Please design the piece that joins a light fly reel to the rod.

**Rod side.** The seat's two hoods take a foot 61 to 66 mm long and 12.7 to 13.7 mm wide, with tips 1 mm thick. The side against the seat is hollowed to a 9 mm radius.

**Reel side.** The frame is a cylinder of 40.5 mm radius, its axis square to the rod, with a land 18.4 mm long along the rod. Two 2.2 mm rivets come through it. Seen from the reel, they stand at (−5.3, −3) and (5.3, 3) mm from the middle of the land, along and across the rod. They clamp at 41.4 mm from the reel's axis, and their 3.3 mm closed ends stand 0.6 mm further out. These must not touch the seat.

Keep the edges that meet the seat within 50 mm of the reel's axis. The reel pulls along the rod with up to 92 N at its axis. Expect rain, river water and rubbing in the hoods. 1,200 a year.

The hoods and the frame fix both faces, so the work lies in joining them. I mill the foot from 6061-T6 bar on both sides and polish it; a forging die would not pay at 1,200 a year.

It is 62 mm long and 13.2 mm wide. A saddle block 18.4 mm long matches the frame's land, and its seat edges stand 45.6 mm from the reel's axis. From there the wings thin at 3.5° to the 1 mm tips. The moment at the seat is 92 × 45.6 = 4.2 N·m, or 68 N at each tip. Taken as a flat strip, the wing sees about 124 MPa near its root, and the taper keeps the stress fairly even further out.

Flat counterbores, 4.6 mm across, seat the rivets at the given clamp height and sink their ends more than 1 mm below the hollow. The steps beside the saddle have 1 mm fillets, as a ball mill leaves them.

The model, in CadQuery:

```python
"""Foot. The lips lie on z = 0, and the saddle faces up."""

from math import sqrt
import cadquery as cq

CAGE_R = 40.5
BRIDGE_W = 18.4
FOOT_L, FOOT_W, HOLLOW_R, TIP_T = 62, 13.2, 9, 1
FOOT_AT, LIP_W, END_R, END_BLEND = 45.6, 0.5, 11, 3.5
WING_R, WING_SLOPE = 9.5, 3.5
WING_FILLET = 1  # as round as the ball mill leaves it
FOOT_HOLES, COUNTERBORE_D, COUNTERBORE_Z = [(-5.3, -3), (5.3, 3)], 4.6, 4.2
HOLLOW_Z = -sqrt(HOLLOW_R**2 - (FOOT_W / 2 - LIP_W) ** 2)
WING_Z = HOLLOW_Z + HOLLOW_R + TIP_T - WING_R
RIVET_HOLE = 2.3

foot_outline = (
    cq.Workplane("XY")
    .slot2D(FOOT_L, 2 * END_R)
    .extrude(WING_R)
    .intersect(cq.Workplane("XY").box(2 * FOOT_L, FOOT_W, 4 * WING_R))
    .edges("|Z")
    .fillet(END_BLEND)
)

wing = (
    cq.Workplane("YZ")
    .circle(WING_R)
    .extrude(FOOT_L / 2, both=True)
    .rotate((0, 0, 0), (0, 1, 0), WING_SLOPE)
    .translate((FOOT_L / 2, 0, WING_Z))
)

cage = (
    cq.Workplane("XZ", origin=(0, 0, FOOT_AT))
    .circle(CAGE_R)
    .extrude(FOOT_W, both=True)
)
hollow = (
    cq.Workplane("YZ", origin=(0, 0, HOLLOW_Z))
    .circle(HOLLOW_R)
    .extrude(FOOT_L, both=True)
)
rivet_holes = (
    cq.Workplane("XY").pushPoints(FOOT_HOLES).circle(RIVET_HOLE / 2).extrude(WING_R)
)
counterbores = (
    cq.Workplane("XY")
    .pushPoints(FOOT_HOLES)
    .circle(COUNTERBORE_D / 2)
    .extrude(COUNTERBORE_Z)
)

foot = (
    cq.Workplane("XY")
    .box(BRIDGE_W, 4 * WING_R, 4 * WING_R)
    .union(wing)
    .union(wing.mirror("YZ"))
    .edges("%ELLIPSE")
    .fillet(WING_FILLET)
    .intersect(foot_outline)
    .cut(cage)
    .cut(hollow)
    .cut(rivet_holes)
    .cut(counterbores)
)

result = foot
```
